Hire equipment is bolted to a carrier's two payload rails, and changed every week. Each foot of the equipment needs threads inside the rail.

- The rail is an aluminium tube, 20 × 20 × 2, open at its ends. Its top has a slot 50 long and 11 wide.
- Two M8 bolts come down through the slot, 16 mm to each side of its centre.
- At the slot's centre the rail itself is held by an M6 cap screw. Its head, 10 across and 6 high, stands on the rail's floor, and a key must reach it.
- The threads must stay in place while no equipment is fitted, and be replaceable when worn.
- One foot may pull up with 1 kN when the carrier pitches over a kerb.
- Outdoors, hosed down. 480 a year.

A loose block inside the tube gives full threads where a 2 mm wall can't. It is sawn from 15 mm square 6061 bar, which slides in the 16 mm bore with 1 mm to spare, and is 46 mm long. Being aluminium like the rail, it sets up no rust or galvanic couple with it. The steel bolts and the screw's head do when wet, so both are greased at each change, the head through the block's middle hole.

Two M8 threads, 32 apart, run through the full 15 mm, nearly two diameters, which soft aluminium needs. When the bolts pull, the block bears on 2 mm of lip at each side of the slot: 1,000 / (2 × 2 × 46) = 5.4 MPa.

A 10.5 mm hole in the middle fits over the rail screw's head. The head keeps the block from wandering, and the hole lets the key through. To change a worn block, the screw is drawn out through that hole and the block slides out of the rail's end.

The model, in CadQuery:

```python
"""Rail nut. It slides in from the rail's end and pulls up against both lips; the head of the rail's screw keeps its place."""

import cadquery as cq

RAIL_NUT, RAIL_NUT_L, RAIL_NUT_HOLE, RAIL_NUT_THREADS = 15, 46, 10.5, [(-16, 0), (16, 0)]

result = (
    cq.Workplane("XY")
    .box(RAIL_NUT_L, RAIL_NUT, RAIL_NUT, centered=(True, True, False))
    .faces(">Z")
    .workplane(origin=(0, 0, RAIL_NUT))
    .hole(RAIL_NUT_HOLE)
    .pushPoints(RAIL_NUT_THREADS)
    .hole(8)
)
```
